Cover the coupling between servo and ball screw on two axes of a dispensing machine, so 240 covers a year. It turns at up to 3,500 rpm.

Lengths run from the motor's mounting face, heights from the base plate; the shaft's axis is 32 mm up. The motor's plate ends at 12. The coupling is 32 mm in diameter, from 14 to 54, with a set screw on top at 21 that fitters want to reach. A locknut follows, then a bearing cap 38 mm square from 68 to 74, against a support 54 mm wide. The axis's slide passes over all of this with its underside at 54 mm, and its guide blocks come within 58 mm of the centreline. The base has M3 threads at 42 and 64, both 37 mm to one side.

Height decides this part. The bearing cap's top is at 32 + 19 = 51 mm and the slide passes at 54, so the roof and both gaps share 3 mm. Sheet of 1.5 mm with its top at 53 leaves 0.5 below and 1 above; 2 mm sheet would leave 1 mm for both gaps together.

It is a hood with three bends, 57 mm wide outside and 54 inside. One side ends in a foot that turns outward to the two M3 screws, so the guard lifts straight off. The other side stops 5 mm above the base.

It runs from 13 to 73 mm, so its front edge stands 1 mm from the motor's plate. A front edge at 23.5 would clear the set screw at 21 and leave it open to a key, but at too high a price: a strip 11.5 mm wide beside the motor's plate, with the coupling bare from 14 to 23.5, where a fingertip can touch it at 3,500 rpm. The roof therefore covers the set screw too, and a 4 mm hole at 21, straight above the shaft, lets the key through but no fingertip. Galvanised sheet needs no paint, whose thickness would eat into the gaps.

The model, in FreeCAD:

```python
"""Drive guard."""

import math
import FreeCAD as App
import Part
from FreeCAD import Vector

THIN = 1.5
SUPPORT_HALF = 27
GUARD_U, GUARD_Z, GUARD_SCREWS = (13, 73), (5, 53), [(42, -37), (64, -37)]
KEY_HOLE_U, KEY_HOLE_D = 21, 4  # over the coupling's set screw
CLEAR = {3: 3.4, 4: 4.5, 5: 5.5, 6: 6.6, 8: 9, 10: 11}
X, Z = Vector(1, 0, 0), Vector(0, 0, 1)


def prism(outline, span):
    """An outline drawn along X; outline: (y, z, radius), with right angles at the rounded corners."""
    points = [Vector(span[0], y, z) for y, z, _ in outline]
    corners = []
    for i, point in enumerate(points):
        radius = outline[i][2]
        before = (points[i - 1] - point).normalize() * radius
        after = (points[(i + 1) % len(points)] - point).normalize() * radius
        middle = point + (before + after) * (1 - math.sqrt(0.5))
        corners.append((radius, point + before, middle, point + after))
    edges = []
    for corner, following in zip(corners, corners[1:] + corners[:1]):
        radius, first, middle, last = corner
        if radius > 0:
            edges.append(Part.Arc(first, middle, last).toShape())
        edges.append(Part.LineSegment(last, following[1]).toShape())
    return Part.Face(Part.Wire(edges)).extrude(X * (span[1] - span[0]))


(low, top), half = GUARD_Z, SUPPORT_HALF + THIN
foot = GUARD_SCREWS[0][1] - 4.5

guard = prism(
    [
        (half, low, 0),
        (half, top, 2 * THIN),
        (-half, top, 2 * THIN),
        (-half, THIN, THIN),
        (foot, THIN, 0),
        (foot, 0, 0),
        (-SUPPORT_HALF, 0, 2 * THIN),
        (-SUPPORT_HALF, top - THIN, THIN),
        (SUPPORT_HALF, top - THIN, THIN),
        (SUPPORT_HALF, low, 0),
    ],
    GUARD_U,
)
holes = [Part.makeCylinder(CLEAR[3] / 2, THIN, Vector(x, y, 0), Z) for x, y in GUARD_SCREWS]
holes.append(Part.makeCylinder(KEY_HOLE_D / 2, THIN, Vector(KEY_HOLE_U, 0, top), -Z))

result = guard.cut(holes)
Part.show(result)
```
